In an electric hand this link runs from the knuckle to the middle joint of index and ring finger. Datum: knuckle pin; z along the finger, y to the palm, x across from the mid-plane.
- Knuckle: 3 mm pin in a 9.6 mm wide slot. Turns 0 to 90°; straight, it stops on a floor at z −6 behind the pin, in a 6 mm groove. The cheeks beside the slot are round behind the pin, with 7 mm radius. On the palm side they are cut away beyond y 1.6, down to z −7.5, all but a round of 3.6 mm radius about the pin; parts wider than the slot can swing there. Shut, the link's palm face stops on a land at z −7, from y 7.6 on.
- Drive: two links, 1 mm thick, at x 0 and −7.4, pull a 2.5 mm pin at y 4.6, z 4.6 with up to 330 N together.
- Middle joint: 2 mm pin at z 30, in a fork with an 8.6 mm slot and round cheeks of 6.9 mm radius. Bends 90°.
- A fixed 2 mm pin crosses at y −2.3, z 3.9 on the straight finger. A 1.5 mm bar runs from it in the mid-plane to the next link, 4.5 mm from the middle joint.
- A second bar hangs on this link, on a 2 mm pin at y −1.7, z 32.9.
- Finger pitch: 20 mm.
- 200 a year.

Printed ABS suits 200 links a year. The link prints solid on its back, so the layers run along the finger and don't peel when it bends. The four pin holes are reamed: loose where the link turns, tight where it carries a pin.

- The body is 13 mm wide and 14.5 mm deep, which leaves 7 mm between links for the outer drive link and its pin.
- A 9 mm tongue enters the knuckle, and an 8 mm tongue the middle fork.
- The drive pin sits in a lug as wide as the whole link. 330 N / (2.5 × 11 mm) is 12 MPa on average; a lug only as wide as the tongue would see 19 MPa. The pull's middle lies at x −3.7, though, so the lug's outer edge sees more: (330 / 11 + 330 × 3.7 × 6.5 / 182) / 2.5 is 29 MPa, where 182 mm³ is the second moment of the bearing length. The narrow lug would see 55 MPa there, and ABS yields at about 40 MPa.
- A 2 mm slot in the mid-plane takes the bars and the inner drive link. A curved slot lets the fixed pin pass as the knuckle turns.
- A rib, 5.4 mm wide, lands on the knuckle's floor and stops the straight finger.
- The palm side is cut back by 46° at the middle joint, so that two such faces allow 90°.

CAD program (CadQuery, mm):

```python
"""First finger link."""

import math
import cadquery as cq

PLAY = 0.3  # between printed faces that move
FIT = 0.2  # between printed faces that nest
LEAD_IN = 0.3
FAR = 60  # overrun of cuts
PIN_D = 2
CRANK_PIN_D = 2.5
AXLE_D = 3
REAM = 0.03
FINGERS = {
    "little": (-24.5, -3.5, 84, -3, 24),
    "ring": (-4.5, -6, 90, -2.5, 30),
    "middle": (15.5, -6, 93, -1, 35),
    "index": (35.5, -5.5, 90, 0, 30),
}
LINK_W = 13
LINK_BACK = 7.5
LINK_PALM = 7
LINK_R = 4
KNUCKLE_RANGE = 90
MIDDLE_RANGE = 90
HUB_R = 5.5
TONGUE_W = 8
CHEEK_R = 6.9
MITRE = 46
KNUCKLE_TONGUE_W, KNUCKLE_HUB_R = 9, 3.3
RIB_W, RIB_L, RIB_BACK = 5.4, 6, 8.2  # the knuckle's opening stop
FIRST_BAR, SECOND_BAR = ((4.5, -30), (4.5, 60)), ((3.4, -30), (4.8, 75))
BAR_EYE_R = 2
BAR_SLOT = 2
BAR_ROOM = (-5.7, 4.6)
KNUCKLE_R = 7
CRANK = (6.5, 45)
CRANK_R = 2.6


def sin(degrees):
    return math.sin(math.radians(degrees))


def cos(degrees):
    return math.cos(math.radians(degrees))


def polar(r, angle):
    """The y and z of a point near a hinge."""
    return r * sin(angle), r * cos(angle)


def side_view(z=0):
    """A workplane in the middle of the link, looking to +x, with its origin at this height."""
    return cq.Workplane("YZ", origin=(0, 0, z))


def cross_hole(body, at, d, width):
    """A pin's hole along x, at this y and z, with a lead-in at both faces."""
    body = body.cut(side_view().moveTo(*at).circle(d / 2).extrude(width, both=True))
    for side in (-1, 1):
        mouth = cq.Solid.makeCone(
            d / 2 + LEAD_IN, d / 2, LEAD_IN,
            pnt=cq.Vector(side * width / 2, *at), dir=cq.Vector(-side, 0, 0),
        )
        body = body.cut(cq.Workplane(obj=mouth))
    return body


def fan(r, start, end):
    """The corners of a slice between two angles, for a side view."""
    return [(0, 0)] + [polar(r, end + (start - end) * k / 4) for k in range(5)]


def kidney(view, r, start, end, width):
    """The room in which a pin swings about a hinge, for a side view."""
    middle = (start + end) / 2
    inner, outer = r - width / 2, r + width / 2

    def tip(angle, reach):
        y, z = polar(r, angle)
        dy, dz = polar(reach, angle + 90)
        return y + dy, z + dz

    return (
        view.moveTo(*polar(outer, start))
        .threePointArc(polar(outer, middle), polar(outer, end))
        .threePointArc(tip(end, width / 2), polar(inner, end))
        .threePointArc(polar(inner, middle), polar(inner, start))
        .threePointArc(tip(start, -width / 2), polar(outer, start))
        .close()
    )


def beyond(length, pin):
    """The y and z of a pin near the far hinge of a link."""
    y, z = polar(*pin)
    return y, z + length


length = FINGERS["index"][4]

(anchor_r, anchor_a), (pin_r, pin_a) = FIRST_BAR
back, palm = BAR_ROOM

link = (
    cq.Workplane("XY")
    .center(0, (LINK_PALM - LINK_BACK) / 2)
    .rect(LINK_W, LINK_PALM + LINK_BACK)
    .extrude(length + HUB_R + 1)
    .edges("|Z and <Y").fillet(LINK_R)
)

# shoulders at the knuckle
link = (
    link.cut(side_view().circle(KNUCKLE_R + PLAY).extrude(LINK_W, both=True))
    .cut(side_view().rect(FAR, 8).extrude(LINK_W, both=True))
    .cut(side_view().polyline(fan(FAR, 90 - MITRE, 180)).close().extrude(LINK_W, both=True))
)

# tongue and crank
web = [
    (-KNUCKLE_HUB_R, 0),
    polar(KNUCKLE_HUB_R, CRANK[1] + 84),
    (6.4, 2.7),
    (6.4, 10),
    (-KNUCKLE_HUB_R, 10),
]
link = (
    link.union(side_view().polyline(web).close().extrude(KNUCKLE_TONGUE_W / 2, both=True))
    .union(side_view().circle(KNUCKLE_HUB_R).extrude(KNUCKLE_TONGUE_W / 2, both=True))
    # carries the crank pin out to the outer drive link
    .union(side_view().moveTo(*polar(*CRANK)).circle(CRANK_R).extrude(LINK_W / 2, both=True))
)

# the rib lies on the knuckle block when the finger is straight
rib = [(-RIB_BACK, -RIB_L), (-2, -RIB_L), (0, 0), (0, 9), (0.2 - LINK_BACK, 9), (-RIB_BACK, 3)]
link = link.union(side_view().polyline(rib).close().extrude(RIB_W / 2, both=True))

# the first bar's anchor pin passes here
link = link.cut(
    kidney(side_view(), anchor_r, anchor_a - KNUCKLE_RANGE, anchor_a, PIN_D + 2 * FIT)
    .extrude(LINK_W, both=True)
)

# tongue of the middle joint, clear of the bar's pin
link = link.cut(
    side_view(length).polyline(fan(16, -90, 90 + MITRE)).close().extrude(LINK_W, both=True)
    .cut(side_view(length).circle(HUB_R).extrude(LINK_W, both=True))
).cut(
    kidney(side_view(length), pin_r + 0.7, pin_a + 2, pin_a + MIDDLE_RANGE, 3.9)
    .extrude(LINK_W, both=True)
)
for x in (TONGUE_W / 2, -TONGUE_W / 2 - FAR):
    beside = cq.Workplane("YZ", origin=(x, 0, length))
    link = link.cut(beside.circle(CHEEK_R + PLAY).extrude(FAR).union(
        cq.Workplane("YZ", origin=(x, 0, length)).rect(FAR, 5).extrude(FAR)
    ))

# room for the bars and the inner drive link
eye = anchor_r + BAR_EYE_R + PLAY
room = [
    (-eye, -4.7),
    (-3, -4.7),
    (-3, -RIB_L),
    (FAR, -RIB_L),
    (FAR, 7.5),
    (palm, 7.5),
    (palm, length - 7),
    (FAR, length - 7),
    (FAR, FAR),
    (back, FAR),
    (back, 7),
    (-eye, 4),
]
link = link.cut(side_view().polyline(room).close().extrude(BAR_SLOT / 2, both=True))

link = cross_hole(link, (0, 0), AXLE_D + REAM, KNUCKLE_TONGUE_W)
link = cross_hole(link, polar(*CRANK), CRANK_PIN_D - REAM, LINK_W)
link = cross_hole(link, (0, length), PIN_D + REAM, TONGUE_W)
link = cross_hole(link, beyond(length, SECOND_BAR[0]), PIN_D - REAM, TONGUE_W)

result = link
```
